The front wheel of a small tricycle turns on a fixed axle between the two legs of its fork. Please design that axle.

Zero is the wheel's centre. The legs' inner faces are 26 mm to each side, and each leg has a 6.2 mm hole. A 6 mm rivet will go through both legs and the axle and be headed over outside, which draws the legs inward until something stops them. The hub is 50 mm long with a 10 mm bore, and must still spin freely afterwards. The axle has to slip into the fork before the rivet goes in.

The wheel carries up to 500 N, from 250 N on each of the fork's two footrests. It turns slowly, on oil, outdoors. 300 a year.

Setting the rivet will pull the fork together, so the axle must be what stops it, not the hub. It is a sleeve 51 mm long: 1 mm shorter than the fork's gap, so that it slips in, and 1 mm longer than the hub, so that the wheel keeps its side play when the legs are tight on the sleeve.

The outside is 9.85 mm, for 0.15 mm of running play in the hub. The bore is 6.2 mm and passes the rivet. With 500 N spread along the hub the moment is 500 × 52 / 8 = 3.3 Nm; the hollow section of 79 mm³ sees 41 MPa, even without help from the rivet.

It is turned from S355 bar and blackened, since a coat of paint would use up the play.

The part in CadQuery (millimetres):

```python
"""Front axle."""

import cadquery as cq

FRONT = dict(r=118, tyre=10, rim_w=12, spokes=8, wire=3, collar=18, boss=2, bore=10)  # tyre, wire: diameters of tyre and spoke; collar: from the wheel's middle; boss: beyond the collar
COLLAR_W = 10
END_PLAY = 0.5


def hub_length(wheel):
    return 2 * (wheel["collar"] + wheel["boss"]) + COLLAR_W


FRONT_AXLE_D = FRONT["bore"] - 0.15  # hollow, on a rivet through both legs of the fork
FRONT_AXLE_L = hub_length(FRONT) + 2 * END_PLAY  # keeps the legs off the hub while the rivet is set
AXLE_RIVET_HOLE = 6.2
d = FRONT_AXLE_D
bore = AXLE_RIVET_HOLE
length = FRONT_AXLE_L

result = (
    cq.Workplane("XY")
    .circle(d / 2)
    .circle(bore / 2)
    .extrude(length / 2, both=True)
)
```
